- Carries the swivel of an animatronic arm on a wooden deck, and closes the top of its bearing housing.
- Datum: the swivel's axis and the top of the deck.
- The housing hangs in a deck opening of 61 x 33, whose middle is at x = -10.1. It has M3 threads at x = -34.85 and 14.65, y = ±5.
- It must keep in a bearing of 22 outside, and clear its inner ring and a turning boss of 11.5.
- A turning flange, 24 across, passes 4 above the deck.
- The deck is 18 thick, with M3 holes 52.3 from the axis on ±x and ±y.
- Someone leaning on the arm puts 50 N along y, 175 above the deck.
- In plain view, and touched by hands during service. One a year.

The flange overhead leaves 4, so I take 3 mm sheet and keep 1 free. The plate is 5052 aluminium, laser-cut.

The deck's holes lie on the axes, so a 90 mm square turned by 45° puts a corner round each and covers the whole opening. The leaning load gives 50 x 175 = 8,750 N mm. Beside the housing the plate is about 97 wide, with a section of 146 mm³, so it sees about 60 MPa, a third of its yield. Over the 104 between opposite deck screws the same moment is 84 N.

The middle hole is 19: it laps the 22 mm bearing by 1.5 all round and clears the boss. Eight holes of 3.4 take the M3 screws of housing and deck.

The corners have a radius of 5. The plate is tumbled to break its edges for the hand, then painted black.

The model, in build123d:

```python
"""Sweep plate. The dark plate on the deck, which closes the right arm's bearing block."""

import math
from build123d import *

SHEET = 3
M3_CLEAR = 3.4
SERVO_CASE = (40.4, 20)
SERVO_AXIS = 10.1
SERVO_MID = SERVO_AXIS - SERVO_CASE[0] / 2
SERVO_HOLES = [(SERVO_MID + x, y) for x in (-24.75, 24.75) for y in (-5, 5)]
BEARING_LIP = 19
SWEEP_PLATE, SWEEP_PLATE_SCREWS = 90, 74


def circle_of(d, count, start=0):
    return [(d / 2 * math.cos(a), d / 2 * math.sin(a)) for a in (math.radians(start + 360 * k / count) for k in range(count))]


SWEEP_PLATE_HOLES = circle_of(SWEEP_PLATE_SCREWS * math.sqrt(2), 4)


def holes(points, d):
    with Locations(*points):
        Circle(d / 2, mode=Mode.SUBTRACT)


with BuildPart() as plate:
    with BuildSketch():
        RectangleRounded(SWEEP_PLATE, SWEEP_PLATE, 5, rotation=45)
        holes([(0, 0)], BEARING_LIP)
        holes(SERVO_HOLES + SWEEP_PLATE_HOLES, M3_CLEAR)
    extrude(amount=SHEET)

result = plate.part
```
